Please design the outer door leaf of a delivery robot's compartment. It slides 300 mm straight down to open. From the floor under the body's middle, with y rearward, the opening spans x ±165 and z 680 to 979. The leaf continues the body's skin: 450 x 520 in plan, sides R1500, ends R2000, corners R75. Side covers end at y 172. The cap above ends at z 962 at the sides and at z 981 beyond y 238. When open, the leaf must stay above a ledge at z 285, with a 4 mm soft edge under it. A fixed wall lies 17 inside the skin.

Two moving carriers present faces at y 196, x ±202.5, drilled 3.6 at z 665, 785 and 905. A steel bow joins them at z 952 to 957, from 3.5 to 15 inside the skin, with M3 threads at x ±30 and ±120. A guest may pull the top edge outward with 150 N. 3,000 a year.

A pull of 150 N at the top edge is too much to leave to a long plastic edge, so the leaf hands it to the steel bow. Four lugs, 40 wide and 1.8 thick, lie on the bow and are screwed to it. If the two inner screws take everything, each bears on its lug with 75/(3 x 1.8) = 14 MPa, which ABS stands. But the pull acts 21 above the lugs and bends them too: with the same two taking everything, a plain lug would see 75 x 21/(40 x 1.8²/6) = 73 MPa at its root, and ABS yields at about 40. So two upright ribs join each lug to the leaf's wall, 1.8 thick, 12 high and as deep as the lug. Even without the lug's help they keep the root at 75 x 21/(2 x 1.8 x 12²/6) = 18 MPa. The lug also tips about the bow's outer edge, 5.75 from the screw, which holds it down with 75 x 21/5.75 = 274 N. The ribs therefore stand close to the screw's head, 5 to either side: the 1.25 of lug left free on each side bends to 137 x 1.25/(12 x 1.8²/6) = 26 MPa.

The leaf is a 3 mm shell moulded in ABS and drawn rearward. It runs from z 591 to 979. Lowered by 300, its foot is at 291, which leaves the soft edge clear of the ledge. The top steps down to 960 at the sides to pass under the cap, and 2 mm stays open beside the side covers.

Six bosses, 8 across, reach in to the carriers' faces and take M3 inserts, since the leaf may have to come off for service. The lugs' holes lie across the pull and are drilled in a jig.

The model, in build123d:

```python
"""Door."""

import functools
import math
from build123d import *

HALF_W, HALF_L = 225, 260
SIDE_R, END_R, CORNER_R = 1500, 2000, 75
WALL = 3  # of all covers
DRAFT = 0.6  # degrees
SLOPE = math.tan(math.radians(DRAFT))
SEAM_Y = 172  # where the side panels end
DOOR_Z = 591
DOOR_TOP = 979
DOOR_STEP_Y = (208, 238)
DOOR_GAP = 2
CARRIER_X, CARRIER_SEAT_Y, DOOR_BOSS_Z = 202.5, 196, (665, 785, 905)
BOW_Z = 952
BOW_T = 5
BOW_INSET = (3.5, 15)
BOW_SCREW_X = (30, 120)
BOW_LUG_W = 40
BOW_LUG_T = 1.8
BOW_RIB_X, BOW_RIB_H = 5, 12  # ribs on the lugs: distance from the screw, height above the lug
CAP_Z = 962
CUT, KEEP = Mode.SUBTRACT, Mode.INTERSECT


def at_x(x):
    """Sketch plane with (y, z); it extrudes toward +x."""
    return Plane.YZ.offset(x)


def at_y(y):
    """Sketch plane with (x, z); it extrudes toward -y."""
    return Plane.XZ.offset(-y)


def at_z(z):
    return Plane.XY.offset(z)


def both(half):
    return (-half, half)


def outline(plane, points, radius=0, grow=0):
    """A polygon, with its corners rounded or its sides moved outward."""
    area = sum(a[0] * b[1] - a[1] * b[0] for a, b in zip(points, [*points[1:], points[0]]))
    with BuildSketch(plane) as sketch:
        Polygon(*(points if area > 0 else points[::-1]), align=None)
        if grow:
            offset(amount=grow, kind=Kind.INTERSECTION)
        if radius:
            fillet(sketch.vertices(), radius)
    return sketch.sketch


def pads(plane, centres, width, height, radius=0):
    """Rectangles; a radius of half the height makes them ovals."""
    with BuildSketch(plane) as sketch:
        with Locations(*centres):
            if radius >= height / 2:
                SlotOverall(width, height)
            elif radius:
                RectangleRounded(width, height, radius)
            else:
                Rectangle(width, height)
    return sketch.sketch


def discs(plane, centres, diameter):
    with BuildSketch(plane) as sketch:
        with Locations(*centres):
            Circle(diameter / 2)
    return sketch.sketch


def plan(inset, z):
    """The body's outline, moved inward by inset."""
    side, end = Vector(HALF_W - SIDE_R, 0), Vector(0, HALF_L - END_R)
    a, b, apart = SIDE_R - CORNER_R, END_R - CORNER_R, (end - side).length
    turn = math.degrees(math.acos((a * a + apart * apart - b * b) / (2 * a * apart)))
    corner = side + (end - side).normalized().rotate(Axis.Z, turn) * a
    p = side + (corner - side).normalized() * (SIDE_R - inset)
    q = end + (corner - end).normalized() * (END_R - inset)
    with BuildSketch(at_z(z)) as sketch:
        with BuildLine():
            for s in (1, -1):
                ThreePointArc((s * p.X, -s * p.Y), (s * (HALF_W - inset), 0), (s * p.X, s * p.Y))
                RadiusArc((s * p.X, s * p.Y), (s * q.X, s * q.Y), inset - CORNER_R)
                ThreePointArc((s * q.X, s * q.Y), (0, s * (HALF_L - inset)), (-s * q.X, s * q.Y))
                RadiusArc((-s * q.X, s * q.Y), (-s * p.X, s * p.Y), inset - CORNER_R)
        make_face()
    return sketch.sketch


@functools.cache
def column(inset, z0=-60, z1=1150):
    with BuildPart() as body:
        extrude(plan(inset, z0), z1 - z0)
    return body.part


def end_y(x, inset):
    """Where the crowned end lies at x."""
    return HALF_L - END_R + math.sqrt((END_R - inset) ** 2 - x * x)


SIDES = (-1, 1)  # left, right
BOW_SEATS = [(s * x, end_y(x, sum(BOW_INSET) / 2)) for s in SIDES for x in BOW_SCREW_X]
BOW_TOP = BOW_Z + BOW_T
CLEARANCE = {2.9: 3.2, 3: 3.4, 4: 4.5, 5: 5.5, 6: 6.6}  # ISO 273, medium


def door_field(gap):
    """The door as seen from the side, grown by gap."""
    edge, low = SEAM_Y + DOOR_GAP, CAP_Z - DOOR_GAP
    return outline(at_x(0), [(edge, DOOR_Z), (300, DOOR_Z), (300, DOOR_TOP), (DOOR_STEP_Y[1], DOOR_TOP), (DOOR_STEP_Y[0], low), (edge, low)], grow=gap)


drilled = True

seats = [(x, z) for x in both(CARRIER_X) for z in DOOR_BOSS_Z]
with BuildPart() as bosses:
    extrude(discs(at_y(CARRIER_SEAT_Y), seats, 8), -40, taper=-DRAFT)
    extrude(discs(at_y(CARRIER_SEAT_Y), seats, 4), -6, mode=CUT)  # for M3 inserts
    extrude(discs(at_y(CARRIER_SEAT_Y + 6), seats, 4), -34, taper=DRAFT, mode=CUT)
    for x, y in BOW_SEATS:  # lugs that lie on the bow, and ribs that join them to the wall
        extrude(pads(at_y(y + 8), [(x, BOW_TOP + BOW_LUG_T / 2)], BOW_LUG_W, BOW_LUG_T + 8 * SLOPE), 16, taper=DRAFT)
        ribs = [(x + d, BOW_TOP + BOW_LUG_T + (BOW_RIB_H - 1) / 2) for d in both(BOW_RIB_X)]  # rooted 1 deep in the lug
        extrude(pads(at_y(y + 10), ribs, BOW_LUG_T + 10 * SLOPE, BOW_RIB_H + 1), 20, taper=DRAFT)
    extrude(plan(BOW_INSET[1], BOW_Z), DOOR_TOP - BOW_Z, mode=CUT)
    add(column(WALL / 2), mode=KEEP)
with BuildPart() as door:
    add(column(0))
    add(column(WALL), mode=CUT)
    extrude(door_field(0), HALF_L, both=True, mode=KEEP)
    add(bosses.part)
    if drilled:
        extrude(discs(at_z(BOW_Z), BOW_SEATS, CLEARANCE[3]), 2 * BOW_T, mode=CUT)

result = door.part
```
